Four posts hold two bulkheads apart in the battery bay of an ocean glider, where every gram counts.

- Distance between the bulkheads' facing sides: 377 mm.
- Aft: a 5 mm bulkhead with a 6.6 mm hole; behind it, an M6 thread 13 mm deep.
- Front: a 5 mm bulkhead, from whose far side an M6 screw or stud reaches 11 mm into the post.
- Tension: the hull's tie pulls the front bulkhead forward with 2 kN, of which the most heavily loaded post takes 663 N.
- Battery holders slide along two of the posts on holes of 11.9 mm.
- Fitted with an ordinary spanner; dry air.
- The yearly need is 120.

Hexagon bar, 10 mm across flats, gives the spanner its grip along the whole length, and its 11.5 mm corners pass the holders' 11.9 mm holes. In 6061-T6 a post weighs about 90 g; steel would weigh three times as much.

Both ends are turned. The aft end has an M6 stud, 13 mm long: 5 mm pass the bulkhead and 8 mm hold in the thread behind. A 2 mm relief, 4.6 mm across, lets the shoulder seat squarely on the bulkhead. This is the weakest section: 663 N / 16.6 mm² = 40 MPa, far below the alloy's yield of 276 MPa. Tightening loads it more. A torque of 2 N m clamps the shoulder with about 2 N m / (0.2 × 6 mm) = 1.7 kN, which keeps it seated under the 663 N; with the twist, the relief then sees about 135 MPa, half the yield. So the post is tightened to 2 N m and no more: the 10 N m usual for a steel M6 would break the stud. A spanner holds the post while the front screw or stud is tightened.

The front end is tapped M6, 13 mm deep, for the 11 mm that a screw enters. The length between the end faces is 377 mm, so four equal posts set the bulkheads parallel. Stud and socket are one with the post, which saves loose nuts inside the hull.

The model, in build123d:

```python
"""Bay post."""

from collections import namedtuple
from math import radians, tan
from build123d import *

DOWN = (0, 0, -1)
AFT_CAP_X = 564
CAP_WALL = 28
CAP_IN_X = AFT_CAP_X + CAP_WALL
POST_AF = 10
STUD_L = 13
PLATE_T = 5
BASE_X = 864
BASE_T = 6
COVER_X = 983
TIE_X = 1365
POST_X = (CAP_IN_X, BASE_X + BASE_T, COVER_X + PLATE_T)
POST_L = (BASE_X - POST_X[0], COVER_X - POST_X[1], TIE_X - POST_X[2])
Bore = namedtuple("Bore", "at way d depth tap thread pitch sink ream flat cone", defaults=(0, 0, 0, 0, False, False, 90))
COARSE = {2: 0.4, 3: 0.5, 4: 0.7, 5: 0.8, 6: 1, 8: 1.25}


def tapped(at, way, size, thread, depth=None, pitch=None):
    """A tapped hole, drilled past its thread. Depths are to the drill's tip."""
    pitch = pitch or COARSE[size]
    core = round(size - pitch + 0.01, 1)
    return Bore(at, way, core, depth or round(thread + 1.7 * pitch + 0.3 * core, 1), size, thread, pitch)


def section(outside, inside=None):
    """Half section of a round piece, from rows of (diameter, z) that both rise in z."""
    inside = inside or [(0, outside[0][1]), (0, outside[-1][1])]
    corners = list(dict.fromkeys((d / 2, 0, z) for d, z in [*outside, *inside[::-1]]))
    return Face(Wire.make_polygon(corners))


def drill(holes):
    for hole in holes:
        rows = [(hole.d, 0), (hole.d, hole.depth - (0 if hole.flat else hole.d / 2 / tan(radians(59)))), (0, hole.depth)]
        if hole.tap:
            rows[:1] = [(hole.tap, 0), (hole.tap, hole.thread), (hole.d, hole.thread)]
        if hole.sink:
            rows[:1] = [(hole.sink, 0), (hole.d, (hole.sink - hole.d) / 2 / tan(radians(hole.cone / 2)))]
        cutter = Solid.revolve(section([(rows[0][0], -1), *rows]), 360, Axis.Z)
        add(Plane(hole.at, z_dir=hole.way).location * cutter, mode=Mode.SUBTRACT)


def hexagon(flats, z0, z1, mode=Mode.ADD):
    with BuildSketch(Plane.XY.offset(z0)) as outline:
        RegularPolygon(flats / 2, 6, major_radius=False)
    extrude(outline.sketch, z1 - z0, mode=mode)


def post_rows(d, length):
    return [(4.6, -STUD_L), (6, 0.7 - STUD_L), (6, -2), (4.6, -2), (4.6, 0), (d, 0), (d, length - 0.8), (d - 1.6, length)], None


def post_thread(length):
    return tapped((0, 0, length), DOWN, 6, 13)


POST_D = 11.6
length = POST_L[2]

with BuildPart() as post:
    revolve(section(*post_rows(POST_D, length)), Axis.Z)
    hexagon(POST_AF, -STUD_L, length, Mode.INTERSECT)
    drill([post_thread(length)])

result = post.part
```
